Each finger of a robot hand hinges on this housing, which also holds its worm drive. Datum: the knuckle axis (x) at mid-width, y to the back, z toward the fingertip. The finger's tongue is 7.7 mm wide, with a 0.3 mm bush flange on each side, and turns 90° on a 3 mm shaft fixed here. Its worm wheel is 4.5 mm wide, reaches 6.1 mm from the axis and has a pitch radius of 5.52 mm. A 2 mm link pin sits at y 3.1, z 8.1. The worm, 7 mm across and 6.3 mm long with its washers, stands along z at y 8.5 in two bushes of 4.5 mm with 0.5 mm flanges. Gears of 8.5 mm turn on its shaft and on a 2 mm pin at y 2.65, from z -18.5 to -8.5, driven by the motor's 3.5 mm pinion at y -2.15. The motor case joins at z -18.7 with M1.6 screws at x ±4.2, y -7.58 and 12.3. The gear pin centres it, and its 1.9 mm spigot at y -7.25 keeps it from turning. The frame holds the back at y 14.2 with M2 screws at x ±4.1, z -6.7, between posts 12.2 mm apart. Grip torque is 2.9 N m, which puts 525 N on the worm. Indoor use; 8,000 a year.

With 8,000 a year and pockets on three sides, this is a die casting in A380. It is 12 mm wide, to slip between the posts. The die parts at the link pin, y 3.1, and a core forms the fork and the worm's pocket.

The fork is 8.6 mm wide, which gives the finger 0.15 mm of play on each side and leaves cheeks of 1.7 mm. Half the tooth force on one shaft hole is 262 / (3 x 1.7) = 51 MPa, against a yield of 160. The link pin has only 0.9 mm of metal above it, too little for a press fit, so its hole is 2.03 mm and the pin is set in retaining compound.

One reamed bore of 4.48 mm takes both worm bushes, which keeps them in line. The gear room is 9.1 mm wide and leaves side walls of about 1.45 mm. The face toward the motor case is cast 0.3 mm high and milled flat.

CAD program (CadQuery, mm):

```python
"""Knuckle housing."""

import math
import cadquery as cq

LEFT = (-1, 0, 0)
FRONT = (0, -1, 0)
UP = (0, 0, 1)
SIDES = (-1, 1)
PITCH = {1.6: 0.35, 2: 0.4, 3: 0.5, 6: 0.5}
DRAFT = 0.6  # degrees, on castings and small mouldings
SLOPE = math.tan(math.radians(DRAFT))
TIGHT = 0.02
PLAY = 0.03
ANCHOR = (3.1, 8.1)
SHAFT_D = 3
PIN_D = 2
BUSH_FLANGE = 0.3
SIDE_PLAY = 0.15
HALF, MODULE_FRONT, MODULE_BACK, MODULE_R = 6, -9.3, 14.2, 1.2
CHEEK_TOP = 10
DECK_Z = -18.7
DECK_STOCK = 0.3  # the decks of housing and motor case are milled
CAST_DECK_Z = DECK_Z - DECK_STOCK
TONGUE_HALF, SLOT_HALF, CHEEK_CHAMFER, CHEEK_BACK_R = 3.85, 2.35, 0.5, 4.6
CHEEK = [(-10, -6.7), (-4, -0.9, 6), (-4, CHEEK_TOP - 0.1, 4.6), (ANCHOR[0], CHEEK_TOP), (MODULE_BACK + 0.05, CHEEK_TOP - 0.12, 7), (MODULE_BACK + 0.05, CAST_DECK_Z)]
FORK_HALF = TONGUE_HALF + BUSH_FLANGE + SIDE_PLAY
WHEEL_ROOM_R = 6.3
WORM_Y = 8.5
WORM_L = 5.5
END_PLAY = 0.02
THRUST_T = 0.4
BEARING_D = 4.5
BEARING_FLANGE = 0.5
SEAT_FRONT, WALL_TOP, WALL_FRONT, FORK_FLOOR = 5.2, 6.7, 4.5, -4.5  # the two walls that carry the worm
WALL_RAMP = [(WALL_FRONT, 5.9), (5.6, WALL_TOP - 0.09)]  # clears the finger's link
SEAT_Z = WORM_L / 2 + THRUST_T + BEARING_FLANGE
GEAR_MODULE = 0.3
PINION_TEETH = 12
GEAR_TEETH = 27
GEAR_W, WIDE_W, OUTPUT_W, GEAR_GAP, GEAR_HUB, GEAR_FLOAT = 0.8, 1.8, 3.7, 0.25, 0.1, 0.1  # each stack floats so far each way
GEAR_Z = DECK_Z + GEAR_FLOAT + GEAR_HUB
GEAR_PIN_D = 2
GEAR_PIN_L = 13
SPLINE_D = 3.7
STAGE_WIDTHS = [GEAR_W] * 4 + [WIDE_W, OUTPUT_W]
OUTPUT_Z = GEAR_Z + sum(width + GEAR_GAP for width in STAGE_WIDTHS[:-1])
GEAR_PIN_Y = WORM_Y - GEAR_MODULE * (PINION_TEETH + GEAR_TEETH) / 2
GEAR_ROOM_HALF, GEAR_ROOM_FRONT, GEAR_ROOM_TOP = 4.55, -5.2, -8.25
PIN_BOSS_Z = OUTPUT_Z + OUTPUT_W + GEAR_FLOAT
SPIGOT_Y = -7.25
SPIGOT_D = 2
DECK_T = 1.2
CASE_SCREWS = [(x, y) for x in (-4.2, 4.2) for y in (-7.58, 12.3)]
FINGER_SCREW_X, FINGER_SCREW_Z, FINGER_SEAT = 4.1, -6.7, (-14, -2.8)


def outline(points, plane="XY", offset=0.0):
    """A closed wire on the plane with corners (a, b) or (a, b, radius)."""
    if sum(p[0] * q[1] - q[0] * p[1] for p, q in zip(points, [*points[1:], points[0]])) < 0:
        points = points[::-1]
    corners, stops = [cq.Vector(p[0], p[1], 0) for p in points], []
    for k, (point, here) in enumerate(zip(points, corners)):
        if len(point) == 2:
            stops.append([here])
            continue
        u, v = (corners[k - 1] - here).normalized(), (corners[(k + 1) % len(corners)] - here).normalized()
        half = u.getAngle(v) / 2
        reach = point[2] / math.tan(half)
        middle = (u + v).normalized() * (point[2] / math.sin(half) - point[2])
        stops.append([here + u * reach, here + middle, here + v * reach])
    wire = cq.Workplane(plane).workplane(offset=offset).moveTo(stops[0][-1].x, stops[0][-1].y)
    for stop in [*stops[1:], stops[0]]:
        wire = wire.lineTo(stop[0].x, stop[0].y)
        if len(stop) == 3:
            wire = wire.threePointArc((stop[1].x, stop[1].y), (stop[2].x, stop[2].y))
    return wire.close()


def slab(points, half, plane="YZ", offset=0.0):
    """An outline drawn out to both sides of its plane."""
    return outline(points, plane, offset).extrude(half, both=True)


def mirrored(points):
    """A whole outline from its right half."""
    return [*points, *((-p[0], *p[1:]) for p in reversed(points))]


def rect(a0, a1, b0, b1, radius=0):
    return [(a, b, radius)[:3 if radius else 2] for a, b in ((a0, b0), (a1, b0), (a1, b1), (a0, b1))]


def peg(at, d, length, draft):
    """An upright round pin that narrows by the draft."""
    return cq.Solid.makeCone(d / 2, d / 2 - length * math.tan(math.radians(draft)), length, cq.Vector(*at), cq.Vector(*UP))


def drill_size(d, depth, kind):
    """Diameter and full depth of the drill that goes ahead of a tap or reamer."""
    if kind == "tap":
        return d - PITCH[d], depth + 2 * PITCH[d]
    return round(d - 0.2, 1), depth


def bore(at, along, d, depth, kind, lead=0):  # kind: ream or tap; lead: chamfer at the mouth
    """What a drill, its reamer or tap and a countersink take out."""
    drill_d, drill_depth = drill_size(d, depth, kind)
    rim = [(0, -0.3), (d / 2 + lead + 0.3 * bool(lead), -0.3), (d / 2, lead or 0.1), (d / 2, depth),
           (drill_d / 2, depth), (drill_d / 2, drill_depth), (0, drill_depth + 0.3 * drill_d)]
    cutter = cq.Workplane("XZ").polyline(list(dict.fromkeys(rim))).close().revolve(360, (0, 0), (0, 1))
    return cutter.val().moved(cq.Plane(origin=at, normal=along).location)


CORE_BORES = [bore((0, WORM_Y, GEAR_ROOM_TOP), UP, BEARING_D - TIGHT, WALL_TOP - GEAR_ROOM_TOP + 0.8, "ream"),
              bore((0, GEAR_PIN_Y, PIN_BOSS_Z), UP, GEAR_PIN_D - TIGHT, DECK_Z - DECK_T + GEAR_PIN_L + 0.1 - PIN_BOSS_Z, "ream", 0.1),
              bore((0, SPIGOT_Y, DECK_Z), UP, SPIGOT_D, 2, "ream", 0.2),
              *(bore((x, y, DECK_Z), UP, 1.6, 3.2, "tap") for x, y in CASE_SCREWS)]
KNUCKLE_BORES = [*CORE_BORES, bore((HALF, 0, 0), LEFT, SHAFT_D - TIGHT, 2 * HALF + 1, "ream", 0.2), bore((HALF, *ANCHOR), LEFT, PIN_D + PLAY, 2 * HALF + 1, "ream", 0.1),
                 *(bore((s * FINGER_SCREW_X, MODULE_BACK, FINGER_SCREW_Z), FRONT, 2, 4.4, "tap") for s in SIDES)]
HOUSING_PARTING = ANCHOR[0]


def gear_room():
    """The spur train's room and the worm shaft's passage, cored from the motor's side"""
    section = rect(-GEAR_ROOM_HALF, GEAR_ROOM_HALF, GEAR_ROOM_FRONT, WORM_Y + GEAR_ROOM_HALF, GEAR_ROOM_HALF - 0.02)
    return (
        outline(section, "XY", CAST_DECK_Z)
        .extrude(GEAR_ROOM_TOP - CAST_DECK_Z, taper=DRAFT)
        .union(peg((0, WORM_Y, GEAR_ROOM_TOP - 0.5), 4, 0.6 - SEAT_Z - GEAR_ROOM_TOP, 2))
        .cut(peg((0, GEAR_PIN_Y, PIN_BOSS_Z - DECK_STOCK), SPLINE_D, 1, -3))
    )


def deck_stock():
    """What the mill takes off a housing's deck and off the boss over the gear pin's clusters."""
    return [cq.Workplane("XY", origin=(0, 0, DECK_Z - 1)).box(40, 40, 2),
            cq.Workplane("XY", origin=(0, GEAR_PIN_Y, PIN_BOSS_Z)).circle((SPLINE_D + 1) / 2).extrude(-1)]


def wheel_room(centre=0.0):
    """The outline that clears a worm wheel, open on the side away from its worm."""
    r = WHEEL_ROOM_R
    return [(centre - 11, -r - 0.2), (centre + r, -r, r - 0.05), (centre + r, r, r - 0.05), (centre - 11, r + 0.2)]


def fork_room():
    """The room between the cheeks, with the wheel's trough and the worm's pocket, whose two seats are cast without draft."""
    back, front = WORM_Y + 3.8, MODULE_FRONT - 1
    room = slab([(front, FORK_FLOOR - 0.2), (WALL_FRONT, FORK_FLOOR), (SEAT_FRONT, -SEAT_Z), (back + 1, -SEAT_Z),
                 (back + 1, SEAT_Z + END_PLAY), (SEAT_FRONT, SEAT_Z + END_PLAY), (WALL_FRONT, -FORK_FLOOR),
                 *WALL_RAMP, (back + 1, WALL_TOP + 0.05), (back + 1, CHEEK_TOP + 1), (front, CHEEK_TOP + 1)], HALF)
    room = room.intersect(slab(mirrored([(FORK_HALF - front * SLOPE, front), (FORK_HALF - back * SLOPE, back, 3.8)]), 12, "XY"))
    trough_half = SLOT_HALF + 0.3
    trough = slab(wheel_room(), HALF).intersect(
        slab(mirrored([(trough_half + 12 * SLOPE, -12), (trough_half - 7 * SLOPE, 7)]), 8, "XY"))
    return room.union(trough).union(slab(rect(WORM_Y, MODULE_BACK + 0.5, WALL_TOP + 0.06, CHEEK_TOP + 1), 2.9))


def side_bevels(profile, stretch):
    """What a chamfer takes off both sides of a module-wide piece along its profile, within the stretch."""
    plate = (
        outline(profile, "YZ", HALF - CHEEK_CHAMFER - 1.2)
        .offset2D(0.2, "intersection")
        .extrude(2)
        .faces(">X")
        .edges()
        .chamfer(1)
    )
    bevel = slab(stretch, 0.7, "YZ", HALF + 0.1).cut(plate)
    return [bevel, bevel.mirror("YZ", (0, 0, 0))]


def knuckle_housing_casting():
    # Widest at the parting line
    section = mirrored([(HALF - (HOUSING_PARTING - MODULE_FRONT) * SLOPE, MODULE_FRONT, MODULE_R), (HALF, HOUSING_PARTING),
                        (HALF - (MODULE_BACK - HOUSING_PARTING) * SLOPE, MODULE_BACK, MODULE_R)])
    casting = outline(section, "XY", CAST_DECK_Z - 0.2).extrude(CHEEK_TOP - DECK_Z + 1)
    # Rounded cheeks with chamfered edges, and the groove across the front
    casting = casting.intersect(slab([(-10, CAST_DECK_Z), (-10, -11), (-7.3, -10.9), (-7.3, -9.2), (-10, -9.1), *CHEEK], HALF + 1))
    for bevel in side_bevels([(-10, CAST_DECK_Z), *CHEEK], rect(-9.6, 12, -6.4, 12)):
        casting = casting.cut(bevel)
    # The back follows the worm
    rounded = slab(mirrored([(HALF + 0.2, 7), (HALF - 0.75, MODULE_BACK + 0.1, CHEEK_BACK_R)]), 13, "XY")
    casting = casting.cut(slab([(8, FINGER_SEAT[1] + 0.3), (15, FINGER_SEAT[1] + 0.1), (15, 12), (8, 12)], 8).cut(rounded))
    return casting.cut(fork_room()).cut(gear_room())


housing = knuckle_housing_casting()
for tool in [*deck_stock(), *KNUCKLE_BORES]:
    housing = housing.cut(tool)

result = housing
```
